At the front of a robot's elbow, 500 a year, this cover closes the gear room and holds the bearing on which the forearm rolls, under up to 600 N m of tilt. From the forearm's axis on the housing's front face (y sideways, z up, angles from y), the housing has M6 threads at radius 85 and 60°, 98°, 168° and 205°, and at (-14, -98) and (88, -67), and 8 mm dowels at radius 84.5 and 25° and 185°; the crossed roller bearing, 100 x 140 x 16, starts 6 mm in front, and a 157 mm ring with twelve M4 screws on a 149 circle clamps it; a 60 mm pinion turns behind the face at (49, -85). The forearm turns 30 mm in front, a rating plate needs a flat at 140°, and a zero gauge a block at the top.

One casting in A356 can be both lid and bearing seat, so the bearing needs no separate housing. The cover is 24 mm thick, and the gauge's block stands 4 mm further out, still 2 mm clear of the forearm.

The bearing's outer ring is pressed into a bore of 139.99 mm against a shoulder with a 129 mm opening. It stands 0.15 mm proud, so the clamp ring bears on the bearing and not on the cover. At 600 N m the most loaded M4 screw sees 4 x 600 / (12 x 0.149) = 1.3 kN, well below its preload.

The outline bulges round the pinion to shut the gear room. One dowel fits a reamed hole, the other a slot that points at it, so the bearing is located without the dowels' spacing having to match. Only the joint face, bores and holes are machined.

The model, in build123d:

```python
"""Barrel cover. x points forward and z up; the origin lies on the elbow's axis, 110 below the forearm's, and the housing's front face on x = 118."""

import math
from collections import namedtuple
from functools import cache
from build123d import *

ELBOW_RISE = 110  # the forearm's axis, number 4, above the elbow's, number 3
STOCK = 3  # on cast faces that are machined
LEAD = 0.6  # lead-in chamfer of seats and spigots
TIGHT = 0.02  # interference of a press fit
REAMER_ROOM = 0.6  # of drilled hole under a reamer
DOWEL_TRAVEL = 1  # each way, of a dowel in its slot
CLAMP_SINK = 14
PITCH = {3: 0.5, 4: 0.7, 5: 0.8, 6: 1, 8: 1.25, 10: 1.5, 12: 1.5}  # M12 is fine
CLEAR = {3: 3.4, 4: 4.5, 5: 5.5, 6: 6.6, 8: 9, 10: 11}
ADD = Mode.ADD
CUT = Mode.SUBTRACT
O = (0, 0)


def polar(radius, angle, about=O):
    return about[0] + radius * math.cos(math.radians(angle)), about[1] + radius * math.sin(math.radians(angle))


def circle_of(count, diameter, first=0, about=O):
    return [polar(diameter / 2, first + 360 * k / count, about) for k in range(count)]


def bearing_of(a, b):
    return math.degrees(math.atan2(b[1] - a[1], b[0] - a[0]))


def level(axis, w):
    """The sketch plane across an axis: (y, z) across x, (x, z) across y, (x, y) across z, or a plane's own."""
    return axis.offset(w) if isinstance(axis, Plane) else {"x": Plane.YZ.offset(w), "y": Plane.XZ.offset(-w), "z": Plane.XY.offset(w)}[axis]


def point(axis, spot, w):
    return level(axis, w).from_local_coords((*spot, 0))


def way_of(axis, inner, outer):
    return (point(axis, O, outer) - point(axis, O, inner)).normalized()


def rounded(*corners):
    """An outline from a polygon's corners (u, v, radius), counterclockwise."""
    circles = []
    for before, (u, v, r), after in zip(corners[-1:] + corners[:-1], corners, corners[1:] + corners[:1]):
        heading = bearing_of(before, (u, v))
        turn = (bearing_of((u, v), after) - heading + 180) % 360 - 180
        r = math.copysign(r, turn)
        circles.append((*polar(r / math.cos(math.radians(turn / 2)), heading + turn / 2 + 90, (u, v)), r))
    return circles


def oblong(u0, u1, v0, v1, r):
    return rounded((u0, v0, r), (u1, v0, r), (u1, v1, r), (u0, v1, r))


def outline_wire(circles, grow=0):
    """The line that a belt takes round circles (u, v, radius), counterclockwise; a negative radius is a hollow corner."""
    if len(circles) == 1:
        return Wire.make_circle(circles[0][2] + grow, Plane(origin=(*circles[0][:2], 0)))
    normals = [bearing_of(a, b) - math.degrees(math.acos((a[2] - b[2]) / math.dist(a[:2], b[:2]))) for a, b in zip(circles, circles[1:] + circles[:1])]
    arcs = []
    for (u, v, r), start, end in zip(circles, normals[-1:] + normals[:-1], normals):
        sweep = (end - start) % 360 if r > 0 else -((start - end) % 360)
        radius = math.copysign(max(math.copysign(1, r) * (r + grow), 1), r)
        centre = polar((r + grow - radius) / math.cos(math.radians(sweep / 2)), start + sweep / 2, (u, v))
        arcs.append([polar(radius, start + sweep * share, centre) for share in (0, 0.5, 1)])
    return Wire([edge for arc, after in zip(arcs, arcs[1:] + arcs[:1]) for edge in (Edge.make_three_point_arc(*arc), Edge.make_line(arc[2], after[0]))])


def pad(axis, circles, *levels, mode=ADD):
    """An outline raised along an axis through levels: w, or (w, how far the outline has grown there)."""
    sections = [level(axis, w) * Face(outline_wire(circles, grow)) for w, grow in (at if isinstance(at, tuple) else (at, 0) for at in levels)]
    loft(sections, ruled=True, mode=mode)


def section(profile):
    """The half section of a round piece, from (diameter, z) points."""
    return Face(Wire.make_polygon([(d / 2, 0, z) for d, z in profile]))


Cut = namedtuple("Cut", "kind way mouths d depth cored region", defaults=[0, None])


def feature(kind):
    def sized(axis, spots, d, top, floor, cored=0):
        return Cut(kind, way_of(axis, floor, top), [point(axis, spot, top) for spot in spots], d, abs(top - floor), cored)

    return sized


seat, recess, undercut, spot_face, drilled, reamed, tapped = map(feature, ("seat", "recess", "undercut", "spot face", "drilled", "reamed", "tapped"))


def faced(axis, circles, grow, top, floor):
    return Cut("face", way_of(axis, floor, top), [point(axis, O, top)], 0, abs(top - floor), 0, (level(axis, top), circles, grow))


def slotted(axis, ends, width, top, floor):
    return faced(axis, [(*end, width / 2) for end in ends], 0, top, floor)._replace(kind="slot", d=width, mouths=[point(axis, end, top) for end in ends])


def dowel_seats(axis, hole, slot, d, top, floor):
    """A reamed hole locates a piece on one dowel; a slot that points at this hole clocks it on the other."""
    ends = [polar(side * DOWEL_TRAVEL, bearing_of(hole, slot), slot) for side in (-1, 1)]
    return [reamed(axis, [hole], d, top, floor), slotted(axis, ends, d, top, floor)._replace(kind="dowel slot")]


def tap_drill(d):
    return round(d - PITCH[d] + 0.01, 1)


def machine(cuts):
    """Takes the machined features off the part."""
    for cut in cuts:
        if cut.region:
            plane, circles, grow = cut.region
            extrude(plane * Face(outline_wire(circles, grow)), cut.depth, dir=-cut.way, mode=CUT)
            continue
        d, deep = cut.d, -cut.depth
        profile = [(0, 0), (d + 2 * LEAD, 0), (d, -LEAD), (d, deep)] if cut.kind == "seat" else [(0, 0), (d, 0), (d, deep)]
        if cut.kind in ("tapped", "reamed"):
            d = tap_drill(d) if cut.kind == "tapped" else d - 0.2
            profile += [(d, deep), (d, deep := deep - (2 * PITCH[cut.d] if cut.kind == "tapped" else REAMER_ROOM))]
        profile.append((0, deep - 0.3 * d * (cut.kind in ("drilled", "reamed", "tapped"))))
        tool = Solid.revolve(section(profile), 360, Axis.Z)
        add([tool.moved(Plane(mouth, z_dir=cut.way).location) for mouth in cut.mouths], mode=CUT)


Gear = namedtuple("Gear", "module teeth start end shift", defaults=[0])


def centres(a, b):
    return a.module * (a.teeth + b.teeth) / 2


Size = namedtuple("Size", "bore outer width")


def housing(bearing):
    return bearing.outer - TIGHT / 2  # M7


AXIS_4 = (0, ELBOW_RISE)
MOTOR_4_GEAR = Gear(2, 28, 98, 116)
AXIS_4_GEAR = Gear(2, 70, 98, 116)
MOTOR_4_AT = polar(centres(MOTOR_4_GEAR, AXIS_4_GEAR), -60, AXIS_4)
AXIS_4_BEARING, AXIS_4_BEARING_X, AXIS_4_ABUTMENTS, CLAMP_GAP = Size(100, 140, 16), 124, (110, 129), 0.15
BEARING_4_END = AXIS_4_BEARING_X + AXIS_4_BEARING.width
BEARING_CLAMP_D = 157
BEARING_CLAMP_SCREWS = circle_of(12, 149, 15)
BARREL_X = (50, 118)
BARREL_D = 188
BARREL_PLAN = [(*AXIS_4, BARREL_D / 2), (-24, -2, 9), (*MOTOR_4_AT, 49)]
BARREL_SCREWS = [polar(85, a, AXIS_4) for a in (60, 98, 168, 205)] + [(-14, 12), (88, 43)]
BARREL_DOWELS = [polar(84.5, a, AXIS_4) for a in (25, 185)]
LABEL_ANGLE, LABEL_FLAT = 140, 89  # the flat for the rating plate


def label_flat():
    return [(*polar(across, LABEL_ANGLE + 90, polar(LABEL_FLAT + out, LABEL_ANGLE, AXIS_4)), 6) for out, across in ((6, 40), (6, -40), (30, 0))]


NOSE_4_END, NOSE_4_GRIP = BEARING_4_END + 2, 17


@cache
def barrel_cover_casting():
    with BuildPart() as cover:
        pad("x", BARREL_PLAN, BARREL_X[1] - STOCK, (NOSE_4_END - 3, -0.6), (NOSE_4_END, -3))
        pad("x", rounded((-33, -18, 4), (26, -18, 4), (26, 50, 4), (-60, 60, 4)), BARREL_X[1] - STOCK, (NOSE_4_END, -0.7))  # covers the pinion's side
        pad("x", label_flat(), BARREL_X[1] - STOCK, (NOSE_4_END, 0.7), mode=CUT)
        pad("x", oblong(-52, -24, ELBOW_RISE + 82, ELBOW_RISE + 110, 4), BARREL_X[1] - STOCK, (NOSE_4_END, 0.7), mode=CUT)
        pad("x", oblong(-22, -1, ELBOW_RISE + 80, ELBOW_RISE + 99, 3), BARREL_X[1] - STOCK, (NOSE_4_END + 4, -0.8))  # block for the zero gauge
        pad("x", [(*AXIS_4, AXIS_4_ABUTMENTS[1] / 2 - STOCK)], NOSE_4_END, (BARREL_X[1] - STOCK, 0.8), mode=CUT)
    return cover.part


BARREL_COVER_CUTS = [drilled("x", BARREL_SCREWS, CLEAR[6], BARREL_X[1] - STOCK, NOSE_4_END + 4), drilled("x", BARREL_SCREWS[::2], CLAMP_SINK - 2, BARREL_X[1] - STOCK, BARREL_X[1] + 4.5),
                     spot_face("x", BARREL_SCREWS, 11, NOSE_4_END + 4, BARREL_X[1] + NOSE_4_GRIP), faced("x", BARREL_PLAN, 16, BARREL_X[1] - STOCK, BARREL_X[1]), *dowel_seats("x", *BARREL_DOWELS, 8, BARREL_X[1], BARREL_X[1] + 8),
                     recess("x", [AXIS_4], BEARING_CLAMP_D + 1, NOSE_4_END, BEARING_4_END - CLAMP_GAP, 120), seat("x", [AXIS_4], housing(AXIS_4_BEARING), BEARING_4_END - CLAMP_GAP, AXIS_4_BEARING_X, 120),
                     recess("x", [AXIS_4], AXIS_4_ABUTMENTS[1], AXIS_4_BEARING_X, BARREL_X[1] - 0.5, 120),
                     tapped("x", [(u, ELBOW_RISE + v) for u, v in BEARING_CLAMP_SCREWS], 4, BEARING_4_END - CLAMP_GAP, BEARING_4_END - 11)]
blank = barrel_cover_casting()
cuts = BARREL_COVER_CUTS

with BuildPart() as part:
    add(blank)
    machine(cuts)

result = part.part
```
